- Seals a thin steel cover on a flat, painted face against coolant, oil mist and chips, to IP54.
- Datum: the window's middle.
- Window in the face: 275 x 235, corners of 45.
- Cover: 324 x 275, corners of 20, only 2 thick.
- Ten M5 screws pass through, at (±151, 0), (±151, ±95) and (±50, ±128).
- When tightened, it may hold the cover at most 1 mm off the face, as the cover passes a fixed edge closely.
- The cover is taken off for service and put back.
- Six a year, plus spares.

A flat ring fits in 1 mm without a groove and can be used again. I take soft closed-cell NBR sponge, 1.5 thick, as it stands oil and coolant and yields to a thin cover.

Solid NBR sheet, 1.2 thick, would have to be squeezed by a sixth, or 0.2, and would miss that between the screws. With a modulus of 4 MPa it takes at least 0.7 MPa for it, which would bow a 2 mm steel cover by 1.2 over the 100 between two screws. So the rubber would hardly be pressed there, and coolant could creep in. The sponge takes about a tenth of the pressure, and the cover bows by less than 0.2. The screws get thread lock and are tightened only until the cover stands 0.8 off the face beside them; between them it then stays within 1, and the sponge is squeezed by a third or more.

It uses the whole land: outline as the cover, inner edge as the window. That gives a width of 24.5 at the sides and 20 at top and bottom.

The screw holes are 7, so rubber that bulges under pressure doesn't catch in the threads. Between hole and window there is still 10 mm of rubber at the sides and 7 above and below, and that inner band does the sealing.

At six a year a cutting die isn't worth making, so a knife plotter cuts it from sheet. A laser won't do, as such sponge often holds PVC, which gives off hydrogen chloride when it burns.

CAD program (build123d, mm):

```python
"""Hatch gasket."""

from build123d import *

THROUGH = 4000                      # deeper than any piece
RAM_LIGHT = (275, 235, 45)
RAM_HATCH, RAM_HATCH_SCREWS = (324, 275, 2), [(x, z) for x in (-151, 151) for z in (-95, 0, 95)] + [(x, z) for x in (-50, 50) for z in (-128, 128)]
GASKET_FREE = 1.5                   # soft closed-cell NBR sponge: solid sheet would bow the cover between its screws
HANGING = (Align.CENTER, Align.CENTER, Align.MAX)


def holes(d, points, face=Plane.XY, depth=None):
    """Holes at points of a face: through all, or so deep."""
    with Locations(face), Locations(*points):
        if depth:
            Cylinder(d / 2, depth, align=HANGING, mode=Mode.SUBTRACT)
        else:
            Hole(d / 2, THROUGH)


outside = (*RAM_HATCH[:2], 20)
window = RAM_LIGHT
bolts = RAM_HATCH_SCREWS

with BuildPart() as gasket:
    with BuildSketch():
        RectangleRounded(*outside)
        RectangleRounded(*window, mode=Mode.SUBTRACT)
    extrude(amount=GASKET_FREE)
    holes(7, bolts)

result = gasket.part
```
